Wet hands must be able to fit and remove this ring, which keeps a turning hose swivel in the neck of a pool cleaner against 100 N of pull. From z = 0 at the neck's top, the neck is 49 mm in diameter with four lugs out to 52.4 mm, from z = −5 to −2.2 and spanning 12 to 21.5 mm either side of the centre plane, and a fixed collar begins at z = −8.9; a bush flange 48.6 mm across ends at z = 1.5, and on it turns the swivel's flange, 46 mm across with its top at 3.85, followed by a 42 mm shoulder up to z = 7.5, where the hose cuff begins. Chlorinated, sandy water and sun surround it, and production is 20,000 a year.

The neck's four lugs call for a bayonet with four ledges. It closes in an eighth of a turn, which suits wet hands. I mould it in acetal, which slides and springs well. It must be a UV-stabilised copolymer: sun makes plain acetal chalk and crack, and chlorine attacks the homopolymer sooner.

The ledges are 2.5 mm thick and overlap the lugs by about 1.5 mm over 13 mm each. Four of them give 79 mm², so 100 N is 1.3 MPa. Each ledge ends in a stop, and a 0.3 mm detent clicks past the lug to keep the ring from shaking loose.

The ring stands on the bush's flange, and its lip lies at z = 4.0. That leaves the swivel free to turn however hard the ring is twisted. The hole is 42.6 mm, and the top ends at z = 6.3, below the cuff.

The ledges' upper faces would be undercuts. Windows in the top let pins of the mould reach them, so the tool needs no slides. Thirty-six ribs round the outside, 58.6 mm across, give wet fingers a grip.

The part in build123d (millimetres):

```python
"""Locking ring. Holds the insert and the swivel in; it goes on with an eighth of a turn, and clicks past a detent."""

from build123d import *

WALL, DRAFT = 2.5, 0.6
HEAD_NECK_R = 24.5
INSERT_T = 1.5
SWIVEL_PLAY = 0.3
SWIVEL_END_PLAY = 0.3
THRUST_R, THRUST_T = 23, 2.2  # the swivel's flange, between the insert and the locking ring
LOCK_LIP_Z = INSERT_T + THRUST_T + SWIVEL_END_PLAY
CUFF_STOP_R = 21
LOCK_R, LOCK_L, LOCK_RIBS = 29.3, 7.7, 36
LUG_R = HEAD_NECK_R + 1.7
LUG_Z = (-5, -2.2)
LEDGE = (27, 63.5, 67)
DETENT = 0.3


def outline(plane, *corners):
    """A polygon on a plane; a corner (x, y, r) is rounded."""
    with BuildSketch(plane) as sketch:
        with BuildLine():
            Polyline(*[corner[:2] for corner in corners], close=True)
        make_face()
        for x, y, radius in [corner for corner in corners if len(corner) > 2]:
            fillet(sketch.vertices().sort_by_distance((x, y, 0))[0], radius)
    return Face(sketch.sketch.face().wrapped if sketch.sketch.face().normal_at().dot(plane.z_dir) > 0 else (-sketch.sketch.face()).wrapped)


def box(plane, x0, x1, y0, y1):
    return outline(plane, (x0, y0), (x1, y0), (x1, y1), (x0, y1))


def turned(*corners, at=Location()):
    """A solid of revolution about z, from corners (radius, z)."""
    with BuildPart() as solid:
        revolve(outline(Plane.XZ, *corners), Axis.Z)
    return at * solid.part


def sector(radius, start, end):
    arc = Edge.make_circle(radius, start_angle=start, end_angle=end)
    return Face(Wire([arc, Edge.make_line(arc @ 1, (0, 0)), Edge.make_line((0, 0), arc @ 0)]))


def drafted(face, half, draft=DRAFT):
    """A prism that is largest on its sketch, the parting plane, and runs half to each side."""
    plane = Plane(face.face())
    with BuildPart() as solid:
        extrude(plane.location.inverse() * face.face(), half, taper=draft)
        mirror(about=Plane.XY)
    return plane.location * solid.part


def ring_windows():
    # Over each ledge of the bayonet the ring's top is open, for the pin that moulds the ledge
    start, stop, _ = LEDGE
    ledge, skirt, top = LUG_Z[0] - 0.2, LUG_R + 0.2, LOCK_LIP_Z + WALL + 1
    window = turned((HEAD_NECK_R + 0.1, ledge), (skirt, ledge), (skirt + 0.15, top), (HEAD_NECK_R - 0.05, top))
    window &= drafted(Pos(0, 0, top + 1) * sector(LOCK_R + 5, start - 1.2, stop + 0.3), top - ledge + 2)
    return [Rot(0, 0, 90 * k) * window for k in range(4)]


with BuildPart() as ring:
    skirt, hole, lip, top = LUG_R + 0.2, CUFF_STOP_R + SWIVEL_PLAY, LOCK_LIP_Z, LOCK_LIP_Z + WALL - 0.2
    outside = [(LOCK_R - 0.8, -LOCK_L), (LOCK_R - 1, lip - 1.5), (LOCK_R - 1.6, top - 0.8), (skirt - 1.5, top)]
    seat = [(THRUST_R + 0.3, lip), (THRUST_R + 0.35, INSERT_T + 0.05), (HEAD_NECK_R + 0.2, INSERT_T + 0.05)]  # it stands on the insert, and leaves the swivel its end play
    add(turned((skirt + 0.15, -LOCK_L), *outside, (hole + 0.05, top), (hole, lip), *seat, (skirt, INSERT_T + 0.05)))
    # Four ledges pass between the lugs and turn under them, over a detent and up to a stop
    start, stop, end = LEDGE
    ledge = turned((HEAD_NECK_R + 0.7, -LOCK_L), (skirt + 0.5, -LOCK_L), (skirt + 0.5, lip - 1), (HEAD_NECK_R + 0.1, lip - 1), (HEAD_NECK_R + 0.22, 0.5 - LOCK_L))
    ledge &= drafted(Pos(0, 0, lip) * sector(LOCK_R + 5, start - 0.3, end + 0.3), lip + LOCK_L + 1)
    detent = turned((0, LUG_Z[0] - 1), (1.4, LUG_Z[0] - 1), (1.5, lip - 1), (0, lip - 1), at=Rot(0, 0, start - 3.5) * Pos(LUG_R - DETENT + 1.42, 0, 0))
    with PolarLocations(0, 4):
        add([ledge, detent & turned((0, -LOCK_L), (skirt + 0.5, -LOCK_L), (skirt + 0.5, lip), (0, lip))])
    add(ring_windows(), mode=Mode.SUBTRACT)
    with PolarLocations(0, LOCK_RIBS):
        add(extrude(box(Plane.XY.offset(-LOCK_L), LOCK_R - 2, LOCK_R, -1.5, 1.5), LOCK_L - 1, taper=1, mode=Mode.PRIVATE))

result = ring.part
```
